The next link of a robot's wrist is fastened to this turning flange, which passes on up to 30 N m. Heights are outward from the still housing's mouth.

- Main bearing: inner ring of 30 mm bore, front face at −6, to be clamped.
- Drive shaft: 30 mm end, up to −4. Six M3 threads on a 23 mm circle, from 30°; two 2.5 mm dowels on a 24.6 mm circle, at 0° and 120°, reaching 1.5.
- Lip seal for a 38 mm journal, from −5 to −1.
- The still bearing cap ends at 0, outside the journal.
- Next link: 60 mm bore from 0.5 to a shoulder at 10, with a 38 mm opening. Eight radial M3 screws at 4.7, from 22.5° every 45°. A 3 mm dowel hole, 4 mm deep, at 26.5 mm radius, 0°.
- Cable bush: snaps into an 11 mm hole with a 1.6 mm rim; 3.8 mm key at 90°.
- The link joint must keep out splashes. Build 1,500 a year.

A seal lip would wear a groove in bare aluminium, so the flange is turned from 7075 and hard anodised. Steel would also bear the lip, but weighs nearly three times as much at the wrist.

The 38 mm journal passes through the seal and ends on the bearing's inner ring. A cone at its end opens the lip during assembly. Inside, a 30.03 mm recess centres on the shaft but stops 0.3 mm short of its face, so the screws clamp the ring.

Above the still cap, the flange widens to 59.91 mm and fits the next link's bore with 0.09 mm of play. Its rim starts at 0.5 mm to clear the cap. An O-ring groove in its front face seals against the link's shoulder, inside the dowel.

The shaft screws' heads sit in a 30 mm pocket. In its floor, the 11 mm hole has a notch for the bush's key.

CAD program (build123d, mm):

```python
"""Small output flange."""

import math
from build123d import *

PITCH = {2: 0.4, 2.5: 0.45, 3: 0.5, 4: 0.7, 5: 0.8, 6: 1}
CLEAR = {2: 2.4, 2.5: 2.9, 3: 3.4, 4: 4.5, 5: 5.5, 6: 6.6}
LEAD, SMALL_LEAD = 0.5, 0.3  # lead-in chamfers
SLIP = 0.03
BEARING_TIGHT = 0.01
BEARING_BOND = 0.02
CLAMP_GAP = 0.3  # the output flange clamps the main bearing's inner ring, which comes up to 0.1 under its width, and stands this far off the shaft
PILOT_PLAY = 0.09
DOWEL_TIGHT = 0.02


class LARGE:
    """J1, J2 and J3"""
    name, barrel, band = "Large", 98, 12
    collar, pilot, shoulder_bore = 93, 86, 63  # the driven link's end
    collar_screw, collar_screws, collar_screw_z = (4, 10), 12, 6.3
    flange_dowel, flange_dowel_r = (4, 10), 39
    flange_screw, flange_screws, flange_screw_r, flange_pocket = (4, 12), 8, 19, (48, 60)
    shaft_dowel, shaft_dowel_r, shaft_dowel_angles = (5, 12), 20, (0, 135)  # shaft to flange, which fits one way only
    face_ring, body_ring = 66, 76.5  # O-ring bores
    mouth, body = 93, 78  # the carrier's flange and body
    mount_screw, tie_screw, mount_places, mount_r, mount_dowel = (3, 25), (3, 12), 16, 43.25, (3, 8)
    main, main_pitch, main_roller, shim, seal = (50, 80, 13), 64.3, 4.9, 70, (60, 72, 4)  # crossed roller bearing in an H7 seat, its shim's bore, lip seal
    ratio, spline, spline_width, teeth_d, cup, cup_gap = 120, 70, 7.5, 50.8, 21.3, 3  # strain wave cup set 20
    spline_screw, spline_screws, spline_screw_r = (3, 12), 16, 31
    boss, cup_screw, cup_screws, cup_screw_r, cup_bore, cup_dowel, cup_dowel_r = 32, (5, 12), 8, 12, 16, (3, 8), 13.5
    tube_bore, tube_seal, tube_bearing, tube_ring = 14, (15, 21, 3), (15, 21, 4), 17  # the cable tube, its lip seal and its 6702
    bearing, bearing_ring, shaft_bore, drive_flat = (25, 37, 7), 28.8, 18, 0.8  # 6805
    stator, stator_bore, stack, winding, stator_rim, rotor_bore = 70, 51, 10, 5, 2, 40  # frameless motor 70 x 10
    brake, brake_length, brake_screw, brake_screw_r, brake_grip = 56, 12, (2.5, 12), 24.5, 8
    end_d, end_pilot, end_screw, plug_slot, lead_r, lead_notch = 73, 70.5, (3, 8), 20, 30.8, 14  # brake housing
    board, board_hole, reader_hole, post_screw, post_r, spacer = 70, 15, 18, (3, 12), 31.3, (6, 4)
    sockets = {"power": (0, 17, -33), "control": (11, 16, -31), "bus": (-12, 17, -29.5)}  # x, and the mouths' y toward the bore and toward the link
    ways, peg, peg_x, peg_back = [(x, height) for x in (3, 0, -3) for height in (2.2, 5.2)], 3, (0,), 4.68  # Micro-Fit 3.0, six ways, plus and return in turn
    harness, bundle = 5, [(1.6, 0), (0, 0), *[(x, k * y) for x, y in ((1.17, 1.3), (-0.27, 1.73), (-1.52, 0.88)) for k in (1, -1)]]  # the packed leads, and where each lies
    motor_plug, motor_leads, encoder_plug = 10, 3.9, (-10.5, -28)


class SMALL:
    """J4, J5 and J6"""
    name, barrel, band = "Small", 70, 9
    collar, pilot, shoulder_bore = 66, 60, 38  # the driven link's end
    collar_screw, collar_screws, collar_screw_z = (3, 8), 8, 4.7
    flange_dowel, flange_dowel_r = (3, 8), 26.5
    flange_screw, flange_screws, flange_screw_r, flange_pocket = (3, 12), 6, 11.5, (30, 36)
    shaft_dowel, shaft_dowel_r, shaft_dowel_angles = (2.5, 10), 12.3, (0, 120)  # shaft to flange, which fits one way only
    face_ring, body_ring = 41, 53.5  # O-ring bores
    mouth, body = 65.5, 55  # the carrier's flange and body
    mount_screw, tie_screw, mount_places, mount_r, mount_dowel = (2.5, 20), (2.5, 10), 12, 30.1, (2.5, 8)
    main, main_pitch, main_roller, shim, seal = (30, 55, 10), 42.1, 3.8, 45, (38, 48, 4)  # crossed roller bearing in an H7 seat, its shim's bore, lip seal
    ratio, spline, spline_width, teeth_d, cup, cup_gap = 80, 50, 6, 35.56, 18.5, 2  # strain wave cup set 14
    spline_screw, spline_screws, spline_screw_r = (3, 12), 6, 22
    boss, cup_screw, cup_screws, cup_screw_r, cup_bore, cup_dowel, cup_dowel_r = 23, (3, 10), 6, 8.5, 11, (3, 6), 8.75
    tube_bore, tube_seal, tube_bearing, tube_ring = 9, (10, 14, 3), (10, 15, 4), 11.6  # the cable tube, its lip seal and its 6700
    bearing, bearing_ring, shaft_bore, drive_flat = (17, 26, 5), 19.9, 12, 0.4  # 6803
    stator, stator_bore, stack, winding, stator_rim, rotor_bore = 50, 35, 8, 4, 1.6, 26  # frameless motor 50 x 8
    brake, brake_length, brake_screw, brake_screw_r, brake_grip = 39, 9, (2, 8), 16.8, 5
    end_d, end_pilot, end_screw, plug_slot, lead_r, lead_notch = 53, 50.5, (2.5, 6), 16, 21.7, 10  # brake housing
    board, board_hole, reader_hole, post_screw, post_r, spacer = 50, 11, 15, (2, 10), 22.2, (4, 3)
    sockets = {"power": (0, 12.7, -23.5), "control": (7.2, 12.5, -22), "bus": (-8.4, 14, -21)}  # x, and the mouths' y toward the bore and toward the link
    ways, peg, peg_x, peg_back = [(x, height) for height in (2.4, 4.9) for x in (-1.25, 1.25)], 1.7, (-1.25, 1.25), 3.2  # Nano-Fit, four ways in and two out
    harness, bundle = 3.8, [(1.23, -0.4), (-0.3, -0.84), (-0.75, 0.86), (0.75, 0.86)]  # the packed leads, and where each lies
    motor_plug, motor_leads, encoder_plug = 7.5, 3, (-8.2, -19.5)


CAP_RIM = -3
CARRIER_FRONT = -8
MAIN_FRONT = -6
SHAFT_FRONT = -4
SEAL_LEAD = (0.8, 1.6)
RUN_GAP = 0.5
FLANGE_WEB = 2
FACE_CORD = 1.5
FACE_GROOVE = (2, 1.15)
MAGNET_OVER = 2
TIES = 4
BOARD_T = 1.6
READER_T = 1
GRIP = 0.4
BUSH_WALL = 1.2
BUSH_KEY = 4


def circle(r, count, start=0):
    return [(r * math.cos(a), r * math.sin(a)) for a in (math.radians(start + 360 * k / count) for k in range(count))]


for j in (LARGE, SMALL):  # stations along the cartridge, from the mouth inward
    j.face = j.band + 1
    j.main_back = MAIN_FRONT - j.main[2]
    j.seat = j.main_back - 3
    j.groove = j.seat - 5
    j.cup_face = j.main_back - j.cup_gap
    j.cup_wall, j.cup_relief = 0.012 * j.teeth_d, j.cup_face + 0.3 * j.cup_gap
    j.boss_back = j.cup_face - 7 * j.cup_wall
    j.mount_tap = j.mount_screw[1] - CAP_RIM + j.seat + 0.7
    j.tie_tap = j.tie_screw[1] - CAP_RIM + CARRIER_FRONT + 1
    j.flange_tap = j.flange_screw[1] - FLANGE_WEB + SHAFT_FRONT + 2 * PITCH[j.flange_screw[0]]
    j.shaft_dowel_end, j.cup_dowel_end = FLANGE_WEB - LEAD - j.shaft_dowel[1], j.boss_back + 0.2 + j.cup_dowel[1]
    j.bearing_seat, j.flat, j.tube = (j.bearing[1] + BEARING_BOND) / 2, j.bearing[0] / 2 - j.drive_flat, j.tube_bearing[0]
    j.hub_bore = j.bearing[0] + BEARING_TIGHT + BEARING_BOND
    j.spline_front = j.cup_face - j.cup
    j.spline_back = j.spline_front - j.spline_width
    j.front_bearing = j.spline_back - 1.5
    j.wall_back = j.front_bearing - j.bearing[2]
    j.stack_front = j.wall_back - 0.7 - j.winding
    j.stack_back = j.stack_front - j.stack
    j.rotor_front, j.rotor_back = j.stack_front + MAGNET_OVER, j.stack_back - MAGNET_OVER
    j.rear_bearing = j.rotor_back - 0.5
    j.rear_back = j.rear_bearing - j.bearing[2]
    j.floor_front, j.floor_back = j.stack_back - j.winding - 1, j.rear_back - 1
    j.end_screw_z = j.floor_back - 2.2
    j.carrier_back = j.end_screw_z - j.end_screw[0] - 1.5
    j.brake_back = j.floor_back - j.brake_length
    j.hub_back, j.shaft_back, j.tracks = j.brake_back + 3.3, j.brake_back + 1.3, j.brake_back - 0.5
    j.reader = j.brake_back - 1
    j.tube_back = j.reader - READER_T + 0.3
    j.board_z = j.reader - READER_T - j.spacer[1]
    j.board_top = j.board_z - BOARD_T
    j.throat, j.neck = (j.harness - GRIP) / 2, (j.harness - GRIP) / 2 + BUSH_WALL
    j.tie_at = circle(j.mount_r, TIES)
    j.mount_at = [p for k, p in enumerate(circle(j.mount_r, j.mount_places)) if k % (j.mount_places // TIES)]
    j.dowel_at = circle(j.mount_r, 1, 180 / j.mount_places)
    j.spline_at = circle(j.spline_screw_r, j.spline_screws)
    j.cup_at = circle(j.cup_screw_r, j.cup_screws)
    j.flange_at = circle(j.flange_screw_r, j.flange_screws, 180 / j.flange_screws)
    j.cup_dowel_at = circle(j.cup_dowel_r, 2, 180 / j.cup_screws)
    j.shaft_dowel_at = [circle(j.shaft_dowel_r, 1, angle)[0] for angle in j.shaft_dowel_angles]
    j.brake_at = circle(j.brake_screw_r, 3, 90)
    j.post_at = circle(j.post_r, 4, 45)
    j.collar_angles = [360 * (k + 0.5) / j.collar_screws for k in range(j.collar_screws)]
DOWN = (Align.CENTER, Align.CENTER, Align.MAX)


def chamfered(points):
    """A profile of (r, z); a third value chamfers that corner."""
    out = []
    for k, (r, z, *size) in enumerate(points):
        for other in (points[k - 1], points[(k + 1) % len(points)]) if size else [None]:
            share = size[0] / math.dist((r, z), other[:2]) if other else 0
            out.append((r + share * (other[0] - r), z + share * (other[1] - z)) if other else (r, z))
    return out


def half_section(points):
    with BuildSketch(Plane.XZ) as sketch:
        with BuildLine():
            Polyline(*chamfered(points), close=True)
        make_face()
    return sketch.sketch


def turned(points):
    with BuildPart() as part:
        revolve(half_section(points), Axis.Z)
    return part.part


def ring(inner, outer, low, high, edge=0):
    corner = (edge,) if edge else ()
    return [(inner / 2, low, *corner), (outer / 2, low, *corner), (outer / 2, high, *corner), (inner / 2, high, *corner)]


def on(points, z, flip=False):
    """Places on the plane z that look up, or down if flipped."""
    return [Pos(x, y, z) * Rot(180 * flip, 0, 0) for x, y in points]


def around(r, z, angles):
    """Places on a cylinder that look outward."""
    return [Rot(0, 0, a) * Pos(r, 0, z) * Rot(0, 90, 0) for a in angles]


def drilled(places, d, depth):
    with Locations(*places):
        Cylinder(d / 2, depth, align=DOWN, mode=Mode.SUBTRACT)


def tapped(places, d, depth, through=False):
    """A thread, with the tap drill three pitches deeper if it is blind."""
    core, deeper = d - PITCH[d], depth + 3 * PITCH[d]
    blind = [] if through else [(core / 2, -depth), (core / 2, -deeper)]
    hole = turned([(0, 0), (d / 2, 0), (d / 2, -depth), *blind, (0, -depth if through else -deeper)])
    add([place * hole for place in places], mode=Mode.SUBTRACT)


def output_flange_profile(j):
    """The lip seal runs on its journal, which is hard anodised; the journal's end clamps the main bearing's inner ring. The rim of its bore takes the flange bush."""
    rim, journal, recess, bore, floor = (j.pilot - PILOT_PLAY) / 2, j.seal[0] / 2, (j.main[0] + SLIP) / 2, j.board_hole / 2 + 1, SHAFT_FRONT + CLAMP_GAP
    return [(bore, floor), (recess, floor), (recess, MAIN_FRONT, SMALL_LEAD), (journal - SEAL_LEAD[0], MAIN_FRONT), (journal, MAIN_FRONT + SEAL_LEAD[1]), (journal, RUN_GAP),
            (rim, RUN_GAP, SMALL_LEAD), (rim, j.face, LEAD), (j.flange_pocket[1] / 2, j.face), (j.flange_pocket[0] / 2, FLANGE_WEB + 3), (j.flange_pocket[0] / 2, FLANGE_WEB),
            (j.board_hole / 2, FLANGE_WEB, SMALL_LEAD), (j.board_hole / 2, FLANGE_WEB - BOARD_T), (bore, FLANGE_WEB - BOARD_T)]


j = SMALL

with BuildPart() as flange:
    revolve(half_section(output_flange_profile(j)), Axis.Z)
    revolve(half_section(ring(j.face_ring + FACE_CORD - FACE_GROOVE[0], j.face_ring + FACE_CORD + FACE_GROOVE[0], j.face - FACE_GROOVE[1], j.face)), Axis.Z, mode=Mode.SUBTRACT)
    drilled(on(j.flange_at, FLANGE_WEB), CLEAR[j.flange_screw[0]], FLANGE_WEB - SHAFT_FRONT)
    drilled(on(j.shaft_dowel_at, FLANGE_WEB), j.shaft_dowel[0] + DOWEL_TIGHT, FLANGE_WEB - SHAFT_FRONT)
    drilled(on([(j.flange_dowel_r, 0)], j.face), j.flange_dowel[0] - DOWEL_TIGHT, j.face - RUN_GAP)
    drilled(on([(0, j.board_hole / 2)], FLANGE_WEB), BUSH_KEY, FLANGE_WEB - SHAFT_FRONT)  # notch for the flange bush's key
    tapped(around(j.pilot / 2, j.collar_screw_z, j.collar_angles), j.collar_screw[0], j.collar_screw[1] - 2)

result = flange.part
```
